Each side of a small six-wheeled crawler is driven by a row of gears. This wheel passes the drive from one axle's gear to the next. Datum: the gears' common inner face.

- Meshes on both sides with gears of module 1, 50 teeth, 20° pressure angle, their teeth from 0 to 7 mm; centres 50 mm away on each side, in one line.
- Turns on a 688 bearing (8 × 16 × 5), fitted from the inner side, flush with the datum. A 10.5 mm spacer follows behind its inner ring.
- The case wall stands 8 mm from the datum.
- Worst load: 4 N m passed on, in either direction, at up to 57 rpm.
- Runs in grease, in a closed case.
- The crawler is carried by hand, so weight counts.
- 200 a year.

Equal centres on both sides call for the same 50 teeth as the neighbours. At a 25 mm pitch radius, 4 N m is 160 N on a tooth, and the two meshes together put 320 N on the bearing. Tooth bending is 160 / (7 × 1 × 0.41) = 56 MPa, low for case-hardened 16MnCr5; the hard skin is there for wear.

The blank is turned and hobbed soft, then hardened, and the bearing's seat is ground afterwards because hardening moves it. The seat is 15.99 mm across and 5 mm deep. Behind it a 2 mm lip, open to 14 mm, stops the outer ring and clears the spacer. The wheel is 7 mm wide, which leaves 1 mm to the wall.

Six 11 mm holes take out about 31 g. They leave 2.75 mm under the teeth and 2 mm round the bearing.

The part in build123d (millimetres):

```python
"""Idler gear."""

import math
from build123d import *

SIDES = (-1, 1)
MODULE, SPUR_TEETH, BACKLASH = 1, 50, 0.1
GEAR_W = 7
GEAR_HUB = 1
GEAR_HOLES, GEAR_HOLE_R, GEAR_HOLE_D = 6, 15.5, 11  # lightening holes
KEY_W = 3
KEYWAY_TO = 6.4
BEARING_6900, BEARING_688, BEARING_624 = (10, 13.8, 22, 6), (8, 10.6, 16, 5), (4, 6.9, 13, 5)  # bore, inner ring, outside, width
SEAT_6900, SEAT_688, SEAT_624 = (bearing[2] - 0.01 for bearing in (BEARING_6900, BEARING_688, BEARING_624))  # M7 seats
UP = (0, 0, 1)
STANDING = (Align.CENTER, Align.CENTER, Align.MIN)


def polar(r, angle):
    return r * math.cos(math.radians(angle)), r * math.sin(math.radians(angle))


def ring_of(r, count, start=0):
    return [polar(r, start + 360 * k / count) for k in range(count)]


def facing(point, way):
    """The place at a point whose z runs along a direction."""
    return Plane(point, z_dir=way).location


def chamfered(outline):
    """The corners of an outline, with each (x, y, c) cut back by c."""
    points = []
    for before, here, after in zip([outline[-1], *outline], outline, [*outline[1:], outline[0]]):
        for other in (before, after) if len(here) > 2 else ():
            part = here[2] / math.dist(here[:2], other[:2])
            points.append((here[0] + (other[0] - here[0]) * part, here[1] + (other[1] - here[1]) * part))
        points += [here] * (len(here) == 2)
    return points


def shape(outline, plane=Plane.XZ):
    """A flat face from its corners; on the usual plane, the half section of a turned piece."""
    return plane * Face(Wire.make_polygon(chamfered(outline)))


def block(x, y, z, mode=Mode.ADD):
    with Locations((min(x), min(y), min(z))):
        Box(abs(x[1] - x[0]), abs(y[1] - y[0]), abs(z[1] - z[0]), align=Align.MIN, mode=mode)


def both(half):
    return (-half, half)


def drill(points, way, d, depth, mode=Mode.SUBTRACT):
    with Locations(*[facing(p, way) for p in points]):
        Cylinder(d / 2, depth, align=STANDING, mode=mode)


def keyway(z0, z1):
    block((0, KEYWAY_TO), both(KEY_W / 2), (z0, z1), Mode.SUBTRACT)


def half_tooth(teeth, r):
    """Half the angle that a 20 degree involute tooth takes up at radius r."""
    pitch_r, pressure = MODULE * teeth / 2, math.radians(20)
    roll = math.acos(min(1, pitch_r * math.cos(pressure) / r))
    return math.degrees((math.pi * MODULE / 2 - BACKLASH) / (2 * pitch_r) + math.tan(pressure) - pressure - math.tan(roll) + roll)


def spur_outline():
    radii = [MODULE * (SPUR_TEETH / 2 + k) for k in (-1.25, 0, 1)]
    edges, step = [], 360 / SPUR_TEETH
    for k in range(SPUR_TEETH):
        rise, fall = ([polar(r, k * step + s * half_tooth(SPUR_TEETH, r)) for r in radii] for s in SIDES)
        onward = polar(radii[0], (k + 1) * step - half_tooth(SPUR_TEETH, radii[0]))
        edges += [Edge.make_three_point_arc(*rise), Edge.make_line(rise[2], fall[2]), Edge.make_three_point_arc(*fall[::-1]), Edge.make_line(fall[0], onward)]
    return Face(Wire(edges))


GEAR_R = MODULE * (SPUR_TEETH / 2 + 1)
IDLER_GEAR = [(SEAT_688 / 2, 0, 0.3), (GEAR_R, 0), (GEAR_R, GEAR_W), (7, GEAR_W), (7, BEARING_688[3]), (SEAT_688 / 2, BEARING_688[3])]
blank = IDLER_GEAR
keyed = False

with BuildPart() as gear:
    extrude(spur_outline(), GEAR_W + GEAR_HUB, dir=UP)
    revolve(shape([(r + 1, *rest) if r == GEAR_R else (r, *rest) for r, *rest in blank]), Axis.Z, mode=Mode.INTERSECT)
    drill([(x, y, 0) for x, y in ring_of(GEAR_HOLE_R, GEAR_HOLES, 30)], UP, GEAR_HOLE_D, GEAR_W)
    if keyed:
        keyway(0, GEAR_W + GEAR_HUB)

result = gear.part
```
